- Needed: 2 a year, for a leg brace with a sensor cable between foot and shin.
- Job: fixes the cable's plug to the brace's upright, so that a tug on the cable doesn't reach the pins.
- Datum: the plug's rear face, z = 0, mouth along +z.
- Plug: 12 mm wide, 5 mm thick, 14 mm long. The mating half must reach over its mouth.
- Cable: 4 mm rubber jacket, leaving the rear in the middle. It is already wired to the plug, so it can't be threaded through a closed hole.
- Upright: a painted aluminium tube, 20 mm square with 4 mm corner radii, so the face for the holder is flat over 12 mm. It is parallel to the plug's 12 mm width. The plug's mouth points up and back, 50° from the upright's length, and the middle of the plug's rear face lies 4 mm behind the upright's centre line.
- The other side faces the leg, so no sharp edges there.
- Indoor use, sweat.

The wired plug has to go in from the mouth's end while its cable comes in from the side. That makes a small open box, which suits a PETG print that stands on its floor and needs no tool.

The pocket is 12.3 x 5.3 mm, 0.15 mm clear on each side, with 1.5 mm walls. It is 11 mm deep, so the plug stands out 3 mm for the mating half. Glue in the gap holds the plug when the mating half is pulled off.

Behind the plug is a 3 mm floor with a 3.75 mm hole, slightly tighter than the 4 mm jacket. A slot 3 mm wide opens hole and pocket towards the leg. The soft jacket squeezes through it and then stays behind its edges, so a light tug goes into the floor and not to the pins.

The back is flat and plain, 15.3 x 14 mm, as a glue face on the upright. At its tilt and place, only about 86 of its 214 mm² lie on the flat; the rest reaches over the rounded rear corner and past it. So the paint is sanded off under it, and thickened epoxy fills the wedge at the corner too.

The two lengthwise edges towards the leg are rounded to 1.5 mm. That alone would leave the slot's edges and the end edges on that side square, which the brief rules out, so these have a 0.5 mm chamfer. It also widens the slot's mouth to 4 mm, which guides the jacket in.

The part in OpenSCAD (millimetres):

```openscad
// Plug holder.

$fn = 96;

eps = 0.01;

CABLE_D = 4;
CABLE_BITE = 0.5;
HOLDER_BACK = 3;
SENSOR_PLUG = [12, 5, 14];
HOLDER_WALL = 1.5;
EDGE_BREAK = 0.5;

wide = SENSOR_PLUG[0];
thick = SENSOR_PLUG[1];
long = SENSOR_PLUG[2];

pocket_x = wide + 0.3;
pocket_y = thick + 0.3;
outer_x = pocket_x + 2 * HOLDER_WALL;
outer_y = pocket_y + 2 * HOLDER_WALL;
slot = CABLE_D - 2 * CABLE_BITE;

// outline with round corners at +Y; the inset leaves the back where it is
module outline(inset = 0) {
    hull() {
        for (side = [-1, 1])
            translate([side * (outer_x / 2 - HOLDER_WALL), outer_y / 2 - HOLDER_WALL])
                circle(r = HOLDER_WALL - inset);
        translate([-outer_x / 2 + inset, -outer_y / 2])
            square([outer_x - 2 * inset, HOLDER_WALL]);
    }
}

// the end edges are broken along the sides and the front
module body() {
    translate([0, 0, -HOLDER_BACK])
        hull() {
            linear_extrude(long)
                outline(EDGE_BREAK);
            translate([0, 0, EDGE_BREAK])
                linear_extrude(long - 2 * EDGE_BREAK)
                    outline();
        }
}

// slot that widens at the front by the edge break
module cable_slot() {
    front = outer_y / 2;
    flare = slot / 2 + EDGE_BREAK + eps;
    translate([0, 0, -HOLDER_BACK - 1])
        linear_extrude(long + 2)
            polygon([
                [-slot / 2, 0],
                [slot / 2, 0],
                [slot / 2, front - EDGE_BREAK],
                [flare, front + eps],
                [-flare, front + eps],
                [-slot / 2, front - EDGE_BREAK]
            ]);
}

// its back, at -Y, is glued to the upright; +Y faces the leg
difference() {
    body();
    translate([-pocket_x / 2, -pocket_y / 2, 0])
        cube([pocket_x, pocket_y, long]);
    // the cable clicks in from the side and is held by its jacket
    translate([0, 0, -HOLDER_BACK - 1])
        cylinder(r = (CABLE_D - CABLE_BITE / 2) / 2, h = long + 2);
    cable_slot();
}
```
